Position lamps close the arm tips of a spray drone: green in front, red behind. This is the green lamp's lens; the red one has the same shape.

Datum: the flange face of the aluminium lamp holder, z outward.

- The holder's flange is 52 mm across. From it stands a 42.2 mm register with an O-ring (40 x 1.5 mm) in a groove 40 mm across.
- A round LED board, 36 mm across, lies on the register. Its top is at z = 6.6.
- One M3 thread in the holder's centre, under a hole in the board, must hold both board and lens. A nylon washer, 7 mm across and 0.5 mm thick, goes under the screw's head.
- The lamp must keep out rain and washing water, and stand knocks.
- 400 green lenses a year, and 400 red.

With 800 of one shape a year in two colours, a mould is worthwhile. Polycarbonate is clear, takes the tint and stands knocks.

The lens is a dome, 19 mm high and 52 mm across its rim, with walls of about 2 mm throughout so that it fills and cools evenly. It parts at the rim and is drawn straight off.

One screw has to hold two things. A hollow post therefore runs down from the dome's middle to the board. The screw's head sinks into it, and its foot presses the board onto the holder. The nylon washer under the head seals the screw's hole. The rim stays 0.2 mm clear of the flange, so the clamp force can't be lost there.

The seal is radial for the same reason. The bore is 42.5 mm where its lead-in ends and, with its draft, 42.46 mm at the O-ring. That leaves 1.23 mm for the 1.5 mm ring, a squeeze of 18%, however tight the screw is. A plain mouth would be a sharp edge 0.5 mm narrower than the free ring, which is 43 mm across, and could cut it as the lens is pushed on. The lead-in, 1 mm high, therefore opens the mouth to 43.3 mm. It ends just short of the ring's groove, so the ring seals on the bore itself. A hollow tab, 26 mm wide, hangs from one side to 42 mm from the axis.

The part in build123d (millimetres):

```python
"""Green lens. z = 0 lies 2 mm behind the holder's flange face; x points down, to the tab."""

import math
from build123d import *

LENS_BORE = 42.5
LEAD_IN = (43.3, 1)  # width at the mouth, and height: it slips over the free O-ring, 43 across
LENS_D = 52
LENS_H = 19
LENS_WALL = 2
HOLDER_FACE = 7
BOARD_T = 1.6


def outline(corners, plane=Plane.XY):
    """A face through corners (u, v), or (u, v, radius) where they are rounded."""
    face = Face(Wire.make_polygon([c[:2] for c in corners]))
    for u, v, radius in (c for c in corners if len(c) == 3):
        face = face.fillet_2d(radius, [min(face.vertices(), key=lambda p: math.hypot(p.X - u, p.Y - v))])
    return plane * (face if face.normal_at().Z > 0 else -face)


def turned(profile):
    """Adds the solid of revolution about z through these (radius, z)."""
    revolve(outline(profile, Plane.XZ), Axis.Z)


LENS_Z, LENS_SEAT, LENS_TAB = 2.2, HOLDER_FACE + BOARD_T, (42, 26, 10)  # and the tab that hangs under it: reach, width, height


def lens_outside():
    top, (reach, width, height) = LENS_Z + LENS_H, LENS_TAB
    with BuildPart() as body:
        turned([(0, LENS_Z), (LENS_D / 2, LENS_Z), (LENS_D / 2 - 0.1, LENS_Z + LENS_WALL), (23.3, LENS_Z + LENS_WALL), (23, top - 1.5, 9), (3.9, top, 0.6),
                (3.6, LENS_SEAT + LENS_WALL), (0, LENS_SEAT + LENS_WALL)])
        extrude(outline([(15, -width / 2), (reach, -width / 2, 6), (reach, width / 2, 6), (15, width / 2)], Plane.XY.offset(LENS_Z)), height, taper=2)
    return body.part


def lens_inside():
    top, (reach, width, height) = LENS_Z + LENS_H - LENS_WALL, LENS_TAB
    w, x = width / 2 - LENS_WALL, reach - LENS_WALL
    with BuildPart() as room:
        extrude(outline([(15, -w), (x, -w, 4), (x, w, 4), (15, w)], Plane.XY.offset(LENS_Z)), height - LENS_WALL, taper=2)
        turned_wall = outline([(0, LENS_Z), (23.2, LENS_Z), (23.5, LENS_Z + height), (0, LENS_Z + height)], Plane.XZ)
        revolve(turned_wall, Axis.Z, mode=Mode.SUBTRACT)
        turned([(0, LENS_Z), (LEAD_IN[0] / 2, LENS_Z), (LENS_BORE / 2, LENS_Z + LEAD_IN[1]), (21, top - 1.4, 7), (5.8, top - 0.1, 0.6), (5.5, LENS_SEAT), (1.7, LENS_SEAT),
                (1.7, LENS_SEAT + LENS_WALL), (0, LENS_SEAT + LENS_WALL)])
    return room.part


outside, inside = lens_outside(), lens_inside()
with BuildPart() as lens:
    add(outside)
    add(inside, mode=Mode.SUBTRACT)

result = lens.part
```
